- A dark, textured insert for the front of a robot's upper arm, just above the elbow.
- It sits in a recess in a printed nylon cover. Seen from the front, the recess is 48 mm wide at the top, 36 mm at the bottom and 28 mm high, with corners of 4 and 5 mm radius.
- The recess floor is flat, 1.2 mm deep, and leans 47° from upright. The recess's sides run straight back, not square to the floor.
- When the elbow folds, the forearm passes close by: nothing may stand more than 0.5 mm above the cover.
- It carries no load beyond a touch. Indoors, dry.
- Two on each robot, 60 a year.

The recess fixes the outline, so what is left to choose is thickness, texture and how it is made. I print it in PA12 powder and paint it black: the relief costs nothing extra, and sixty a year pays for no mould. The back is masked and bonded.

The outline is 0.2 mm smaller than the recess all round, and the pad is 1.3 mm thick. At 1.6 mm it would fill the recess and stand 0.4 mm proud, but that leaves no room for glue: about 0.1 mm of epoxy and 0.05 mm of paint would bring it to 0.55 mm, 0.05 mm over the limit set by the folding forearm, and powder printing can add another 0.2 mm. At 1.3 mm, glued and painted, it stands 0.25 mm proud, or 0.45 mm with the printing's 0.2 mm.

The texture is a grid of grooves: six upright ones, 1.4 mm wide at 6 mm spacing, and five across, 1 mm wide at 4 mm spacing in the front view. They are about 0.5 mm deep, so about 0.8 mm of material stays under them: the pad remains one piece to handle and glue.

CAD program (build123d, mm):

```python
"""Elbow pad, drawn in its place on the hanging arm: the origin is the shoulder's centre, z points up and the front faces -y."""

import math
from build123d import *

ELBOW_PAD = [(24, -151, 4), (18, -179, 5)]
ELBOW_SCOOP = [(-3, -212), (-3, -180), (-46, -140)]


def outline(corners):
    """A face through corners (x, y) or (x, y, radius)."""
    points, runs = [Vector(c[0], c[1]) for c in corners], []
    for k, (point, corner) in enumerate(zip(points, corners)):
        back, on = (points[k - 1] - point).normalized(), (points[(k + 1) % len(points)] - point).normalized()
        half = math.radians(back.get_angle(on)) / 2
        radius = corner[2] if len(corner) > 2 and half < 1.57 else 0
        run = radius / math.tan(half)
        runs.append((point + back * run, point + (back + on).normalized() * (radius / math.sin(half) - radius), point + on * run) if radius else (point,))
    edges = []
    for this, following in zip(runs, runs[1:] + runs[:1]):
        edges += [Edge.make_three_point_arc(*this)] if len(this) == 3 else []
        edges += [Edge.make_line(this[-1], following[0])] if (following[0] - this[-1]).length > 1e-6 else []
    face = Face(Wire(edges))
    return face if face.normal_at().Z > 0 else -face


def both_sides(half):
    """The corners of a symmetric outline, from those of its +x half."""
    return [*half, *((-x, *rest) for x, *rest in reversed(half) if x)]


def inset(face, by):
    return Face(face.outer_wire().offset_2d(-by))


def prism(face, axis, start, end):
    """A flat shape drawn in (x, y), (x, z) or (y, z), from start to end along the third axis."""
    plane = {"z": Plane.XY.offset(start), "y": Plane.XZ.offset(-start), "x": Plane.YZ.offset(start)}[axis]
    return Solid.extrude(plane * face, Vector(*((end - start) * (a == axis) for a in "xyz")))


def block(x, y, z):
    return Solid.make_box(abs(x[1] - x[0]), abs(y[1] - y[0]), abs(z[1] - z[0]), Plane((min(x), min(y), min(z))))


def cut(*shapes):
    add(list(shapes), mode=Mode.SUBTRACT)


def keep(shape):
    add(shape, mode=Mode.INTERSECT)


FAR = 200


def window(half, by=0, start=-FAR, end=-20):
    """A symmetric outline as seen from the front, drawn through the front wall."""
    face = outline(both_sides(half))
    return prism(inset(face, by) if by else face, "y", start, end)


def layer(region, top, floor):
    """What lies in the region, inside the top body and outside the floor body."""
    with BuildPart() as piece:
        add(region)
        if top:
            keep(top)
        cut(floor)
    return piece.part


def scoop(by=0):
    """What the folded forearm needs of the upper arm's front."""
    (y0, z0), (y1, z1), (y2, z2) = ELBOW_SCOOP
    return prism(outline([(y0 + by, z0), (y1 + by, z1 + 0.4 * by), (y2, z2 + 1.37 * by), (-FAR, z2), (-FAR, z0)]), "x", -FAR, FAR)


with BuildPart() as piece:
    add(layer(window(ELBOW_PAD, 0.2, end=0), scoop(1.1), scoop(-0.2)))  # the recess is 1.2 deep, which leaves 0.1 for glue
    cut(*(layer(block((x - 0.7, x + 0.7), (-FAR, 0), (-177, -153)), scoop(0.3), scoop(-1)) for x in range(-15, 16, 6)))  # upright grooves, then those across
    cut(*(layer(block((-16, 16), (-FAR, 0), (z - 0.5, z + 0.5)), scoop(0.25), scoop(-1)) for z in range(-173, -154, 4)))

result = piece.part
```
